Where a servo's lead leaves the case, something must keep tugs and bending away from the soldered joints inside.

- Lead: three round cores side by side, 4.2 × 1.4 mm in all.
- Case wall: 1.2 mm thick, with a slot 5.8 mm wide at its floor, opening by 1 degree a side, and 3.8 mm high. The next case part closes the slot's open top.
- The lead's centre is 1.5 mm above the slot's floor.
- Outside, a moving bracket passes 15 mm from the wall, and the lead must turn sideways before it. Inside, 4 mm is free.
- The lead flexes whenever the joint swings through its 270 degrees.
- Dry indoor use, 50,000 a year.

The part has to grip the lead, stay in the wall and let the lead bend gently, all of which suits one soft moulding in TPE.

A neck 1.25 mm long fills the slot. Flanges of 7 × 4.6 mm on both sides of the wall overlap the slot's sides and floor, so a pull either way is taken by the case. Their tops are level with the slot's open top, and the next case part shuts the neck in without any fastener.

The passage is 4.0 × 1.2 mm, 0.2 mm less than the lead each way, so the rubber squeezes the cores. Outside, a nose 4 mm long tapers from 6.4 × 3.8 to 5.6 × 2.9 mm. It gets softer toward its tip and spreads the bend. The whole part stands 5.5 mm out from the wall, which leaves over 9 mm for the lead to turn.

The part in CadQuery (millimetres):

```python
"""Strain relief. Its origin is where the lead crosses the outside of the end wall."""

import math

import cadquery as cq

rear_seam = 11
wall = 1.2
core_d, lead_z = 1.4, 8.7
lead_squeeze = 0.2  # the strain relief grips the lead
relief_flange, relief_flange_thickness = (7, 4.6), 1.5
relief_root, relief_tip, relief_nose = (6.4, 3.8), (5.6, 2.9), 4
notch_width, notch_floor = 5.8, 7.2

outer_flange = (
    cq.Workplane("YZ")
    .rect(*relief_flange)
    .extrude(relief_flange_thickness)
    .edges("|X")
    .fillet(0.4)
)

root = cq.Sketch().rect(*relief_root).vertices().fillet(0.6).reset()
tip = cq.Sketch().rect(*relief_tip).vertices().fillet(0.6).reset()
nose = (
    cq.Workplane("YZ", origin=(relief_flange_thickness, 0, 0))
    .placeSketch(root, tip.moved(cq.Location(cq.Vector(0, 0, relief_nose))))
    .loft()
)

# The neck fills the notch in the wall, whose sides lean out by 1 degree
neck_bottom, neck_top = notch_floor - lead_z, rear_seam - lead_z
neck_floor_width = notch_width - 2 * (neck_top - neck_bottom) * math.tan(math.radians(1))
neck = (
    cq.Workplane("YZ")
    .polyline(
        [
            (-neck_floor_width / 2, neck_bottom),
            (neck_floor_width / 2, neck_bottom),
            (notch_width / 2, neck_top),
            (-notch_width / 2, neck_top),
        ]
    )
    .close()
    .extrude(-wall - 0.05)
)

inner_flange = (
    cq.Workplane("YZ", origin=(-wall - 0.05, 0, 0))
    .rect(*relief_flange)
    .extrude(-1)
    .edges("|X")
    .fillet(0.4)
)

lead = (
    cq.Workplane("YZ")
    .slot2D(2 * core_d + core_d - lead_squeeze, core_d - lead_squeeze)
    .extrude(2 * relief_nose, both=True)
)

result = outer_flange.union(nose).union(neck).union(inner_flange).cut(lead)
```
